The controls of a sweeper stand on a thin steel shelf, and the shelf needs help under their rear mounts.

Datum: the underside of the shelf's 1.2 mm sheet, and its middle across the machine. The shelf has a flange turned down 40 mm at each side; the flanges' inner faces are 462.6 mm from the middle and are held by the cabinet's posts. Two rubber mounts stand on the shelf, 320 mm to either side of the middle. Their M6 lock nuts are underneath and need a spanner, so stay at least 12 mm from the mounts' axes.

The controls weigh about 20 kg, half of it on these two mounts. Allow three times that for bumps, about 150 N a mount. Nothing else is near below, apart from cables lower down. Dry cabinet; 100 a year.

A flat sheet over 900 mm wide would drum and sag under the mounts. One straight beam beside them cures that, and stock tube is the cheapest beam there is: 20 × 30 mm with a 1.5 mm wall, S235, sawn square, welded under the shelf and powder coated with it.

It stands on edge, 30 mm high, since height gives the stiffness. Each mount's 150 N acts about 141 mm from the beam's end: 21 N m. Over a section modulus of 1,020 mm³, rounded corners allowed for, that is 21 MPa, and the middle sags by about 0.7 mm.

The length is 921.6 mm, which leaves 1.8 mm to each flange, so it drops in without fitting. Its loads pass through the shelf's sheet into the flanges close by. It is only 20 mm wide, so it can sit beside the nuts and leave room for a spanner. It needs no holes.

The part in build123d (millimetres):

```python
"""Shelf bearer.

The origin is the tube's own middle, 15 below the underside of the shelf's sheet and 30 behind the mounts' axes.
z runs across the machine, and y is upright.
"""

import math
from build123d import *

SKIN = 1.2
SHEET = 1.5
PLATE = 3
HALF = 525
DECK_Z = 480
TUBE, TUBE_R = 40, 4
POST_X, POST, SLIM, EAVES_Z, REAR_POST_Z, TOP_RAIL_X = 448, 60, 30, 1788, 1742, -372
INNER = HALF - SKIN
SILL_Z = DECK_Z + PLATE
BEAM_Z = 1896
BEAM_X = (250, 1300)
KNEE_RISE = BEAM_Z - EAVES_Z
SEAT_HALF = 520
SEAT_FLANGE = 30
CUT = Mode.SUBTRACT


def tube(width, height, wall, length):
    """Box tube along z, about its middle."""
    with BuildSketch() as section:
        RectangleRounded(width, height, TUBE_R)
        RectangleRounded(width - 2 * wall, height - 2 * wall, TUBE_R - wall, mode=CUT)
    extrude(section.sketch, length / 2, both=True)


SECTIONS = {  # width, height, wall, length
    "front post": (POST, POST, 2, EAVES_Z - SILL_Z), "rear post": (POST, POST, SHEET, REAR_POST_Z - SILL_Z), "top rail": (SLIM, POST, SHEET, POST_X - TOP_RAIL_X),
    "header": (POST, SLIM, SHEET, 2 * (INNER - POST)), "beam": (TUBE, TUBE, 2, BEAM_X[1] - BEAM_X[0]), "rib": (SLIM, SLIM, SHEET, 2 * (INNER - TUBE)),
    "knee": (TUBE, POST, 2, KNEE_RISE * math.sqrt(2)), "shelf bearer": (20, SLIM, SHEET, 2 * (INNER - POST - 3)), "seat rib": (SLIM, SLIM, 2, 2 * (SEAT_HALF - SEAT_FLANGE - 3))}

with BuildPart() as bearer:
    tube(*SECTIONS["shelf bearer"])

result = bearer.part
```
